This box collects the dust in a robot vacuum. The user lifts it straight up, sees how full it is, and empties it.

Heights from its underside; y from the well's front wall at the floor.

- Well: 120.8 wide, 83.6 long, walls leaning out 1°, left front corner cut off by about 14.
- Dirty air enters in front: 48 x 13, heights 16.5 to 29.5. Clean air leaves behind: 44 x 6.8, heights 15.5 to 22.3. A foam ring 3 thick seals each in a gap of about 2.
- Filter frame: 107 wide, heights 3.3 to 52, front at y 65.4, 12.1 thick at its foot. It slides in from above, has a 3 mm foam seal behind, to be squeezed to 2.1, and a key on one edge at height 20.5. It must not go in reversed.
- A cover closes the rim at 55.5. Its front and rear tabs have windows 10.8 wide from height 44.4. Two wedges under it press the filter's head back onto its seal.
- At least 300 ml ahead of the filter; 1,000 Pa suction.
- 50,000 a year.

The bin must show its contents and survive being knocked out over a dustbin, so it is clear PC, injection moulded.

**Shell:** 119.2 x 79.6 at the foot, walls 2 thick. They lean out 1° like the well's, so the gap is 0.9 mm wider with the bin 50 mm up. The foam rings still brush the well all the way down, but lightly at first, and are squeezed by their full 1 mm only as the bin comes home. The same left front corner is cut off, so it goes in one way only. Ahead of the filter are about 115 x 61 x 53 mm, some 370 ml before the cover takes its share.

**Filter guides:** the frame drops behind two guides with 1.3 mm of slack. Only at the foot do two wedges push it back onto its seal, so the foam is not dragged. A rib on each side centres it. One ends below the key; the other is taller and blocks the key if the frame is reversed.

**Catches:** a barb 10 wide and about 1.1 proud on the front and rear walls takes the cover's tabs.

The ports and barbs face sideways, so two slides form them.

The model, in build123d:

```python
"""Dust bin, placed as in the robot: its underside is at z = 12.5, and the well's front wall at y = -8.9 at the floor. The front is -y, the left +x."""

import math
from build123d import *

CUT = Mode.SUBTRACT
SIDES = (1, -1)  # left, right
WALL = 2.5
DRAFT = 1
FLOOR = 10
FLOOR_TOP = FLOOR + WALL
BIN_X = 59.6
BIN_Y = (-6.9, 72.7)
BIN_TOP = 68
BIN_WALL = 2
BIN_KEY = 14  # one corner of bin and well is cut off, so that the bin goes in one way only
INLET = (24, 29, 42)
OUTLET = (22, 28, 34.8)
FILTER_X = 53.5
FILTER_Y = 56.5
GUIDE_LEAN = 0.5
FILTER_SLACK = 1.3
FILTER_KEY_Z = 33
CATCH_W = 18
CATCH_Z = BIN_TOP - 11


def polar(radius, angle):
    """A place at that angle from straight ahead, towards the left."""
    return radius * math.sin(math.radians(angle)), -radius * math.cos(math.radians(angle))


def pad(w, h, r=0, at=(0, 0), turn=0):
    with BuildSketch() as s, Locations(at):
        if 2 * r >= min(w, h):
            SlotOverall(max(w, h), min(w, h), rotation=turn + 90 * (h > w))
        elif r:
            RectangleRounded(w, h, r, rotation=turn)
        else:
            Rectangle(w, h, rotation=turn)
    return s.sketch


def span(x0, x1, y0, y1, r=0):
    return pad(abs(x1 - x0), abs(y1 - y0), r, ((x0 + x1) / 2, (y0 + y1) / 2))


def outline(points, r=0):
    """A polygon; a third number rounds that corner."""
    if sum(a[0] * b[1] - a[1] * b[0] for a, b in zip(points, [*points[1:], points[0]])) < 0:
        points = points[::-1]
    with BuildSketch() as s:
        Polygon(*(p[:2] for p in points), align=None)
        for p in points:
            if radius := (p[2] if len(p) > 2 else r):
                fillet(s.vertices().sort_by_distance((*p[:2], 0))[0], radius)
    return s.sketch


def rise(sketch, z0, z1, draft=DRAFT, mode=Mode.ADD, plane=Plane.XY):
    """Extrudes the sketch from z0 to z1; it shrinks on the way by the draft, or grows if that is negative."""
    base, way, solids = plane.offset(z0), plane.z_dir * (z1 - z0), []
    for face in (f for part in (sketch if isinstance(sketch, list) else [sketch]) for f in part.faces()):
        solid = Solid.extrude(base * face, way)
        walls = [f for f in solid.faces() if abs(f.normal_at().dot(plane.z_dir)) < 0.5]
        solids.append(solid.draft(walls, Plane(base.origin, z_dir=way), draft) if draft else solid)
    add(solids, mode=mode)


def facing(angle):
    """An upright plane whose normal points outward at that angle from straight ahead; its y is up."""
    x, y = polar(1, angle)
    return Plane((0, 0, 0), x_dir=(-y, x, 0), z_dir=(x, y, 0))


FRONT, REAR, ACROSS = facing(0), facing(180), Plane.YZ


def bin_plan(grow=0, lengthwise=0):
    x, front, rear, key = BIN_X + grow, BIN_Y[0] - grow - lengthwise, BIN_Y[1] + grow + lengthwise, BIN_KEY + grow * (2 - math.sqrt(2))
    return outline([(-x, front), (x - key, front), (x, front + key), (x, rear), (-x, rear)], max(6 + grow, 1))


def port(size, grow=0, r=2):
    half, sill, head = size
    return span(-half - grow, half + grow, sill - grow, head + grow, r + grow)


BIN_LEAN = math.tan(math.radians(DRAFT))
BIN_SPREAD = (BIN_TOP - FLOOR_TOP) * BIN_LEAN
BIN_EDGES = [(BIN_Y[0] - BIN_SPREAD, -1), (BIN_Y[1] + BIN_SPREAD, 1)]


def on_bin_edges(profile, width, mode=Mode.ADD):
    """A profile of (outward from the rim, z) on the bin's front and rear wall."""
    rise([outline([(y + way * u, z) for u, z in profile]) for y, way in BIN_EDGES], -width / 2, width / 2, 0, mode, ACROSS)


def cut_bin_inlet(reach, mode=CUT):
    rise(port(INLET), -BIN_Y[0] - 3, reach, -DRAFT, mode, FRONT)


def cut_bin_outlet(reach, mode=CUT):
    rise(port(OUTLET), BIN_Y[1] - 3, reach, -DRAFT, mode, REAR)


with BuildPart() as p:
    rise(bin_plan(), FLOOR_TOP, BIN_TOP, -DRAFT)
    fillet(p.edges().group_by(Axis.Z)[0], 3)
    with BuildPart(mode=CUT) as room:
        rise(bin_plan(-BIN_WALL), FLOOR_TOP + BIN_WALL, BIN_TOP, -DRAFT)
        fillet(room.edges().group_by(Axis.Z)[0], 1.2)
    # The filter drops loosely behind two guides, and wedges press only its foot back; the taller of its centring ribs stops its key if it is turned round
    floor, wall, guide = FLOOR_TOP + 1.6, BIN_X - 0.6, FILTER_Y - FILTER_SLACK
    rise([span(s * (FILTER_X - 3), s * wall, guide - 1.9, guide) for s in SIDES], floor, BIN_TOP - 14, GUIDE_LEAN)
    fillet(p.edges(Select.NEW), BIN_WALL / 4)
    for s, top in ((1, FILTER_KEY_Z - 1), (-1, BIN_TOP - 14)):
        rise(span(s * (FILTER_X + 0.3), s * wall, FILTER_Y + 6.1, FILTER_Y + 8), floor, top, GUIDE_LEAN)
        fillet(p.edges(Select.NEW), BIN_WALL / 4)
    with BuildPart():
        rise([span(s * (FILTER_X - 2.6), s * wall, guide - 1, FILTER_Y) for s in SIDES], floor, floor + 10, GUIDE_LEAN)
        rise(outline([(FILTER_Y + 0.3, floor + 4), (guide - 0.5, floor + 10), (FILTER_Y + 0.3, floor + 10)]), -BIN_X, BIN_X, 0, CUT, ACROSS)
    on_bin_edges([(-1, CATCH_Z), (0.9, CATCH_Z), (0.9, CATCH_Z + 0.5), (-0.2, CATCH_Z + 2.7), (-1, CATCH_Z + 2.7)], CATCH_W - 8)
    cut_bin_inlet(-BIN_Y[0] + 2)
    cut_bin_outlet(BIN_Y[1] + 2)

result = p.part
```
